A wall cabinet houses the controller of a scale, on a post in a dusty hall with occasional splashes (IP54). This part forms its back and both sides. Separate sheets close top and bottom. Datum: centre of the back's outer face; z toward the door.

- Two bars on the post carry it by four M8 bolts, 280 mm apart across and 260 mm apart in height.
- The door is 406 mm square, its inner face at z = 272. It carries a foam ring 6 mm thick, which covers the band from 178 to 189 mm out from the centre and wants to be squeezed by about a third.
- A mounting panel 356 mm square goes in through the front.
- Mass with contents: 20 kg; hands push on the door.
- Room: 450 mm square, 300 mm deep.
- 200 a year.

Water gets in at seams, so I fold back and both sides from one 2 mm DC01 blank. Only the joints to top and bottom remain to be welded.

The shell is 406 square, like its door, and 254 deep. Each side turns inward by an 18 mm lip and then forward by a 14 mm collar. The collar's edge reaches z = 268 and sinks 2 mm into the foam, a third of its thickness. It stands 183 to 185 mm from the centre, well inside the foam's band. Between the collars 366 mm stay open, enough for the panel.

At top and bottom the collars are cut back, while the lips run the full height. The end sheets can then bring their own collars to meet these, and the ring closes on all four sides.

The back has four 9 mm holes for the bolts. The part is powder coated after welding.

The part in FreeCAD (millimetres):

```python
"""Cabinet wrapper."""

import math

import FreeCAD as App
import Part
from FreeCAD import Vector

SHEET = 2
SEAM_GAP = 0.1
COLLAR_IN, COLLAR_H = 18, 14
CABINET = 406
CABINET_DEEP, CABINET_BOLTS = 254, (280, 260)
CLEARANCE = {3: 3.4, 4: 4.5, 6: 6.6, 8: 9, 10: 10.5}


def grid(wide, high):
    return [(x * wide / 2, y * high / 2) for x in (-1, 1) for y in (-1, 1)]


def block(x, y, z):
    """A box between two values on each axis."""
    return Part.makeBox(abs(x[1] - x[0]), abs(y[1] - y[0]), abs(z[1] - z[0]),
                        Vector(min(x), min(y), min(z)))


def rounded(corners):
    """A closed face through (point, radius) corners; radius 0 keeps a corner sharp."""
    bends = []
    for k, (p, r) in enumerate(corners):
        if not r:
            bends.append((p, None, p))
            continue
        before = (p - corners[k - 1][0]).normalize()
        after = (corners[(k + 1) % len(corners)][0] - p).normalize()
        half = before.getAngle(after) / 2
        trim = r * math.tan(half)
        middle = p + (after - before).normalize() * (r / math.cos(half) - r)
        bends.append((p - before * trim, middle, p + after * trim))
    edges = []
    for k, (start, middle, end) in enumerate(bends):
        edges.append(Part.LineSegment(bends[k - 1][2], start).toShape())
        if middle is not None:
            edges.append(Part.Arc(start, middle, end).toShape())
    return Part.Face(Part.Wire(edges))


def folded(points, t, y, radius=None):
    """The section of a folded sheet: points run along one face, the metal lies to their left, inside radii are t unless given."""
    radius = radius or t
    face = [Vector(x, y, z) for x, z in points]
    ways = [(b - a).normalize() for a, b in zip(face, face[1:])]
    lefts = [Vector(-w.z, 0, w.x) for w in ways]
    back = [p + (a + b) * (t / (1 + a.dot(b))) for p, a, b in zip(face, [lefts[0]] + lefts, lefts + [lefts[-1]])]
    outer, inner = radius + t, radius
    turns = [left.dot(way) > 0 for left, way in zip(lefts, ways[1:])]
    face_radii = [0] + [outer if turn else inner for turn in turns] + [0]
    back_radii = [0] + [inner if turn else outer for turn in turns] + [0]
    return rounded(list(zip(face, face_radii)) + list(zip(back, back_radii))[::-1])


def wrapper(size, deep, bolts, bolt_hole):
    """Back and sides, each side with its lip and the collar that meets the gasket."""
    h = size / 2
    side = [(h, 0), (h, deep), (h - COLLAR_IN, deep), (h - COLLAR_IN, deep + COLLAR_H)]
    section = folded([(-x, z) for x, z in side[::-1]] + side, SHEET, -h)
    sheet = section.extrude(Vector(0, size, 0))
    lip = h - COLLAR_IN + SHEET
    cuts = []
    for s in (-1, 1):  # the collars and their bends run on to the lips of roof and floor, whose own collars butt against them
        cuts.append(block((-lip, lip), (s * (lip - SEAM_GAP), s * h), (deep - 2 * SHEET, deep + COLLAR_H)))
    for x, y in bolts:
        cuts.append(Part.makeCylinder(bolt_hole / 2, SHEET, Vector(x, y, 0)))
    return sheet.cut(cuts).removeSplitter()


result = wrapper(CABINET, CABINET_DEEP, grid(*CABINET_BOLTS), CLEARANCE[8])
Part.show(result)
```
